One of two opposed fingers on a serving robot's gripper has to hold a full paper cup of 0.2 kg without crushing it, then open and let it leave forwards. The cup's axis is the datum: the jaw's flat top is 10 mm wide, runs from 62.7 to 44.7 mm behind it and is centred 7.5 mm to the finger's side, with M3 threads 57 and 50 mm behind; the gripper's face is 63 mm behind. At the jaw's top the cup is 53.2 mm across, and 10 mm higher 55.6 mm; the jaw can close 2 mm further and open 8 mm, it presses with up to 80 N, set by program to a few newtons for a paper cup, and 500 fingers are needed a year.

At 500 a year I mill the finger from 10 mm phenolic laminate: light, rigid, and in no need of a mould.

A straight shank, 10 mm wide, is screwed to the jaw by two M3. It runs into a bow bored to the cup's own cone, 26.6 mm in radius below and 27.8 mm above. The cup hangs in this taper, so it needs hardly any squeeze.

The bow ends 16 mm past the cup's axis, which keeps the cup from slipping out forwards. Opened by 8 mm, its tip clears the cup by 2.7 mm. The inner edge stays 2.5 mm off the centre plane, so two such fingers don't meet even at the closed stop.

The bow is 5 to 6.2 mm thick. At its root, full force gives 80 N × 24 mm / 52 mm³ = 37 MPa, which the laminate bears. An 8 mm fillet eases that corner.

The part in CadQuery (millimetres):

```python
"""Far finger. x runs forwards from the robot's tool axis, so the cup's axis lies at x = 171, y = 0.
The finger stands on z = 0, the jaw's top; JAW_TOP and CUP_Z are heights from the robot's tool face."""

import cadquery as cq

CLEAR = {2: 2.4, 2.5: 2.9, 3: 3.4, 4: 4.5, 6: 6.6, 8: 9}
BRACKET = (-34, 86, 68, 10)  # from, to, width, thickness
GRIP_TO = 108
GRIP_H = 27
JAW = (18, 10, 8)  # length, width, height
JAW_SHUT = 5.5
JAW_SQUEEZE = 2
JAW_Y = JAW_SHUT + JAW_SQUEEZE
JAW_SCREWS = (GRIP_TO + 6, GRIP_TO + 13)
FINGER_T, FINGER_W, FINGER_TIP = 10, 5, 16
CUP_X, CUP_TOP, CUP_BOTTOM, CUP_H, CUP_Z = 171, 70, 52, 76, -36
GRIP_TOP = -BRACKET[3]
JAW_TOP = GRIP_TOP - GRIP_H + JAW[2] - 2


def cup_r(z):
    return (CUP_BOTTOM + (CUP_TOP - CUP_BOTTOM) * (z - CUP_Z) / CUP_H) / 2


FINGER_BORE = cup_r(JAW_TOP), cup_r(JAW_TOP + FINGER_T)  # radii below and above: the bow lies on the cup's cone over its whole height


def finger_outline(side):
    """A shank on the jaw and a bow round the cup; side is 1 for the far finger and -1 for the near one."""
    outside = FINGER_BORE[1] + FINGER_W
    shank = (
        cq.Workplane("XY")
        .moveTo(GRIP_TO + 1, JAW_Y - JAW[1] / 2)
        .rect(CUP_X - GRIP_TO, JAW[1], centered=False)
        .extrude(FINGER_T)
    )
    limits = (
        cq.Workplane("XY")
        .moveTo(GRIP_TO + 1, JAW_Y - JAW[1] / 2)
        .rect(CUP_X + FINGER_TIP - GRIP_TO - 1, CUP_TOP, centered=False)
        .extrude(FINGER_T)
    )
    corner = (CUP_X - outside + 2, JAW_Y + JAW[1] / 2, FINGER_T / 2)
    outline = (
        cq.Workplane("XY")
        .moveTo(CUP_X, 0)
        .circle(outside)
        .extrude(FINGER_T)
        .union(shank)
        .intersect(limits)
        .edges("|Z")
        .edges(cq.selectors.NearestToPointSelector(corner))
        .fillet(8)
    )
    if side < 0:
        outline = outline.mirror("XZ")
    return outline


side = 1

bore = cq.Workplane(obj=cq.Solid.makeCone(*FINGER_BORE, FINGER_T, pnt=cq.Vector(CUP_X, 0, 0)))
screws = (
    cq.Workplane("XY")
    .pushPoints([(x, side * JAW_Y) for x in JAW_SCREWS])
    .circle(CLEAR[3] / 2)
    .extrude(FINGER_T)
)
bow = finger_outline(side).cut(bore).cut(screws)

result = bow
```
